Everything at the hip of a robot leg hangs on one plate. It should fit either leg.

From the hip axis, forward and up:
- reducer: 140 mm body, twelve M6 on a 158 circle, the first 15 degrees off level;
- support arm: four M8 at 93 and 156 forward, 64 and 126 up;
- handrail socket: four M8 at 140 and 180 forward, 220 and 272 up, reaching 17 mm in;
- servo: axis 234 straight up, 60 mm square body passing through, mounting screws M5 on a 72 mm square, its lead coming out below;
- front cover: two M5 into the plate's front edge, 25 and 72 up;
- belt guard: two M4 into the rear edge, 51 back, 108 and 168 up;
- cover posts: five M5, at 105 and 145 forward, 335 up; at 84 forward, 298 up; straight up at 296; and at 84 back, 44 down;
- joint encoder: two M3, 11 to either side, 79 down;
- circuit board: four M3, 25 to either side, 89 and 161 up.

Loads: 420 N m about the hip axis, and 1,324 N at the foot, 273 mm inboard of the plate. 80 a year.

The foot load twists the plate between reducer and arm: 1,324 N x 273 mm = 361 N m. The narrowest way across is about 140 mm, so 20 mm of 6061 sees 3 x 361,000 / (140 x 20²) = 19 MPa. The thickness is set as much by the threads: 17 mm for the handrail's M8, and room for M5 in the edge.

The profile, about 290 x 434 mm, is laser-cut. The reducer's seat is then milled to 140 H7, which is 140.00 to 140.04 mm, since a laser edge can't centre a reducer. Nor can a milled seat of 140.15 mm: it lets the 140 mm body sit 0.08 mm off the axis. An 83 mm hole passes the servo's body, with a slot below it for the lead.

Flat holes go right through and edge holes lie at mid-thickness. Turned over, the plate fits the other leg.

CAD program (build123d, mm):

```python
"""Hip carrier. The origin is on the hip axis at the plate's inner face; x points outward, y to the rear and z up."""

import math
from typing import NamedTuple
from build123d import *

X, Y, Z, O = Vector(1, 0, 0), Vector(0, 1, 0), Vector(0, 0, 1), Vector(0, 0, 0)
CUT = Mode.SUBTRACT
FAR = (-3000, 3000)
CLEAR = {3: 3.4, 4: 4.5, 5: 5.5, 6: 6.6, 8: 9, 10: 11, 12: 13.5}  # ISO 273 medium


def polar(r, angle):
    return r * math.cos(math.radians(angle)), r * math.sin(math.radians(angle))


def circle_of(x, pcd, count, start=0):
    """Points of a bolt circle about the x axis."""
    return [(x, *polar(pcd / 2, start + 360 * k / count)) for k in range(count)]


def oblong(us, vs, r=0):
    return [(us[0], vs[0], r), (us[1], vs[0], r), (us[1], vs[1], r), (us[0], vs[1], r)]


def span(size, middle=0):
    return middle - size / 2, middle + size / 2


class Screws(NamedTuple):
    """A pattern of like screws: the points under their heads, and the way their shanks point."""

    kind: str
    d: float
    length: float
    points: list
    way: Vector

    def moved(self, by):
        return self._replace(points=[Vector(p) + by for p in self.points])


HIP_REAR = 105
RAIL_X = 359
RAIL_Z = 246


class Servo(NamedTuple):
    name: str
    frame: float
    corner: float
    length: float
    pilot: float
    pcd: float
    thread: int
    shaft: float
    reach: float


class Drive(NamedTuple):
    """A leg joint: a hollow strain wave unit to its maker's sizes, with its carrier, belt and servo."""

    name: str
    size: int
    od: float  # flange
    flange: float
    pcd: float
    screw: int
    body: float
    depth: float  # behind the seat
    face: float  # output face, before the seat
    end: float  # input end, behind the seat
    bore: float
    out_d: float
    out_pcd: float
    out_count: int
    out_screw: int
    in_d: float
    in_pcd: float
    in_screw: int
    sensor_d: float  # torque flange
    link: float  # its face, before the seat
    dog: tuple  # stop dog: thickness, width of its lug
    carrier: float
    servo: Servo
    teeth: tuple  # on the reducer, on the servo, in the belt
    belt_angle: float
    range: tuple  # flexion
    sense: int  # flexion turns this way about x
    notch: tuple  # middle and half the angle between the hard stops, angle from the middle to a screw
    rating: tuple  # rated and peak N m, degrees a second


HIP_SERVO = Servo("Hip servo", 60, 8, 190, 50, 70, 5, 14, 30)
KNEE_SERVO = Servo("Knee servo", 80, 40, 100, 50, 70, 5, 14, 30)
HIP = Drive("hip", 40, 175, 13, 158, 6, 140, 33, 32, 39.5, 46, 120, 72, 12, 6, 66, 56, 5, 100, 63, (10, 20), 20, HIP_SERVO, (48, 24, 130), 90, (-15, 45), -1, (15, 32, 0), (275, 420, 90))
KNEE = Drive("knee", 25, 115, 9, 102, 4, 90, 27.5, 21, 33.5, 29, 76, 57, 12, 4, 42, 35.5, 3, 88, 35, (5, 16), 15, KNEE_SERVO, (48, 32, 120), 36, (0, 80), 1, (40, 41, 15), (120, 204, 180))  # the peak is the reducer's; the brake holds 300
HIP_BORE = HIP.body  # H7: it centres the reducer
BELT_PITCH = 5
MOTOR_PLATE_T = 6
MOTOR_PLATE_SCREWS = Screws("Cap", 5, 16, [(MOTOR_PLATE_T, y, z) for y in span(72) for z in span(72)], -X)
JOINT_BOARD = (82, 60)
JOINT_BOARD_AT = 109
HIP_SEAT = 378
GUIDE_Z = (56, 112)
GUIDE_PITCH = 24
GUIDE_MID = sum(GUIDE_Z) / 2
GUIDE_SCREWS = Screws("Cap", 8, 30, [(0, y, GUIDE_MID - GUIDE_PITCH / 2) for y in span(26)], X)
POD_POSTS = [(-70, -52), (-76, 82), (52, -39)]
ARM_SCREWS = Screws("Cap", 8, 30, [(HIP_SEAT, y, z) for y in (-156, -93) for z in (64, 126)], X)
GUARD_Y = (HIP_REAR - 4, HIP_REAR - 2)
CARRIER_REAR = 51
GUARD_SCREWS = Screws("Button", 4, 10, [(HIP_SEAT + HIP.carrier / 2, GUARD_Y[1], z) for z in (108, 168)], -Y)
SOCKET_Y = (-195, -125)
SOCKET_SCREWS = Screws("Cap", 8, 55, [(2 * RAIL_X - HIP_SEAT, y, z) for y in (-180, -140) for z in span(52, RAIL_Z)], X)
CLEAT_SCREWS = Screws("Cap", 5, 20, [(HIP_SEAT + 10, SOCKET_Y[0] - 9, z) for z in (25, 72)], Y)
HOOD_POSTS, BELLY_POSTS, BULGE_POSTS = [(-145, 335), (-105, 335)], [(84, -44)], [(-84, 298), (0, 296)]


def outline(corners, inset=0):
    """The face inside corners (u, v, radius), moved in by inset."""
    points = [Vector(c[0], c[1]) for c in corners]
    if sum(a.cross(b).Z for a, b in zip(points, points[1:] + points[:1])) < 0:
        corners, points = corners[::-1], points[::-1]
    turns = []
    for k, p in enumerate(points):
        a, b = (p - points[k - 1]).normalized(), (points[(k + 1) % len(points)] - p).normalized()
        turn = math.atan2(a.cross(b).Z, a.dot(b))
        inward, hand = Z.cross(a + b).normalized(), math.copysign(1, turn)
        p += inward * (inset / math.cos(turn / 2))
        r = corners[k][2] - hand * inset if any(corners[k][2:]) else 0
        reach = r * math.tan(abs(turn) / 2)
        turns.append((p - a * reach, p + inward * (hand * r * (1 / math.cos(turn / 2) - 1)), p + b * reach))
    edges = []
    for k, (start, middle, end) in enumerate(turns):
        if (start - turns[k - 1][2]).length > 1e-6:
            edges.append(Edge.make_line(turns[k - 1][2], start))
        if (end - start).length > 1e-6:
            edges.append(Edge.make_three_point_arc(start, middle, end))
    return Face(Wire(edges))


def slab(axis, between, corners, mode=Mode.ADD, inset=0):
    """Extrudes an outline along X (y, z), Y (x, z) or Z (x, y) between two coordinates."""
    plane = Plane.YZ if axis == X else Plane.XZ if axis == Y else Plane.XY
    extrude(Pos(axis * min(between)) * (plane * outline(corners, inset)), amount=abs(between[1] - between[0]), dir=axis, mode=mode)


def bosses(points, way, d, length, mode=Mode.ADD):
    add([Solid.make_cylinder(d / 2, length, Plane(p, z_dir=way)) for p in points], mode=mode)


def holes(points, way, d, depth):
    bosses(points, way, d, depth, CUT)


def disc(axis, between, d, mode=Mode.ADD):
    bosses([axis * min(between)], axis, d, abs(between[1] - between[0]), mode)


def clearance(screws, depth=None):
    holes(screws.moved(-screws.way).points, screws.way, CLEAR.get(screws.d, screws.d + 0.6), (depth or screws.length) + 1)


def tapped(screws, beyond=None):
    holes(screws.points, screws.way, screws.d, screws.length + (screws.d + 1 if beyond is None else beyond))


def pitch_radius(teeth):
    return teeth * BELT_PITCH / math.tau


def centres(j):
    """The distance between the pulleys at which the belt is taut."""
    big, small = (pitch_radius(n) for n in j.teeth[:2])
    free = j.teeth[2] * BELT_PITCH - math.pi * (big + small)
    return (free + math.sqrt(free**2 - 8 * (big - small) ** 2)) / 4


def servo_seat(j):
    """On the carrier's outer face, with y along the belt."""
    return Rot(j.belt_angle, 0, 0) * Pos(j.carrier, centres(j), 0)


def by_servo(j, points):
    return [(servo_seat(j) * Pos(Vector(p))).position for p in points]


def along_belt(j, corners):
    return [(p.Y, p.Z, c[2]) for p, c in zip(by_servo(j, [(0, *c[:2]) for c in corners]), corners)]


def board_holes(size):
    return [(x, y, 0) for x in span(size[0] - 10) for y in span(size[1] - 10)]


def ring_screws(j, turned=True):
    """The reducer's screws, as they lie in the plate if turned."""
    length = 35 if j is HIP else 25
    return Screws("Cap", j.screw, length, circle_of(j.screw + 6 - length, j.pcd, 12, j.notch[2] + j.sense * j.notch[0] * turned), X)


def encoder_posts(j):
    return [(0, y, -79 if j is HIP else -68) for y in span(22)]


def guard_posts():
    return [(x, CARRIER_REAR, z) for x, _, z in GUARD_SCREWS.points]


j = HIP

nose = along_belt(j, [(-47, -47, 20), (47, -47, 10), (47, 47, 10), (-47, 47, 20)])
with BuildPart() as carrier:
    if j is HIP:
        to = X * -HIP_SEAT
        slab(X, (0, j.carrier), [(-87, -87, 87), (50, -87, 80), (96, -48, 12), (88, 48, 80), (CARRIER_REAR, 90, 40), (CARRIER_REAR, 308, 15), (-60, 308, 15), (-72, 347, 10), (-158, 347, 10), (SOCKET_Y[0], 285, 10), (SOCKET_Y[0], 8, 8), (-87, 8, 8)])
        slab(X, FAR, oblong((-172, -66), (148, 190), 15), CUT)
        clearance(ARM_SCREWS.moved(to))
        tapped(SOCKET_SCREWS.moved(to))
        tapped(CLEAT_SCREWS.moved(to))
        holes([Vector(p) + to for p in guard_posts()], -Y, GUARD_SCREWS.d, 11)
        holes([(0, *p) for p in HOOD_POSTS + BELLY_POSTS + BULGE_POSTS], X, 5, j.carrier)
    else:
        waist = along_belt(j, [(-118, -36, 20), (-66, -36, 20)]) if j is KNEE else []
        slab(X, (0, j.carrier), [(36, 112, 8), (-36, 112, 20), (-92, 88, 8), (-48, 52, 12), (-68, 0, 50), (-66, -36, 12), (-88, -60, 8), (-25, -78, 20), (30, -78, 30), (70, -36, 20), *waist, *nose, *along_belt(j, [(-66, 36, 20), (-108, 36, 10)])])
        clearance(GUIDE_SCREWS)
        clearance(GUIDE_SCREWS.moved(Z * GUIDE_PITCH))
        holes([(0, *p) for p in POD_POSTS], X, 4, j.carrier)
    disc(X, FAR, HIP_BORE if j is HIP else j.body, CUT)
    holes(by_servo(j, [O]), -X, 83, j.carrier)
    slab(X, FAR, along_belt(j, oblong((-132, -48), span(32), 10)), CUT)  # way of the servo's lead
    tapped(ring_screws(j), 20)
    holes(by_servo(j, MOTOR_PLATE_SCREWS.points), -X, 5, 30)
    holes(encoder_posts(j) + by_servo(j, [(-j.carrier, x - JOINT_BOARD_AT, y) for x, y, _ in board_holes(JOINT_BOARD)]), X, 3, j.carrier)

result = carrier.part
```
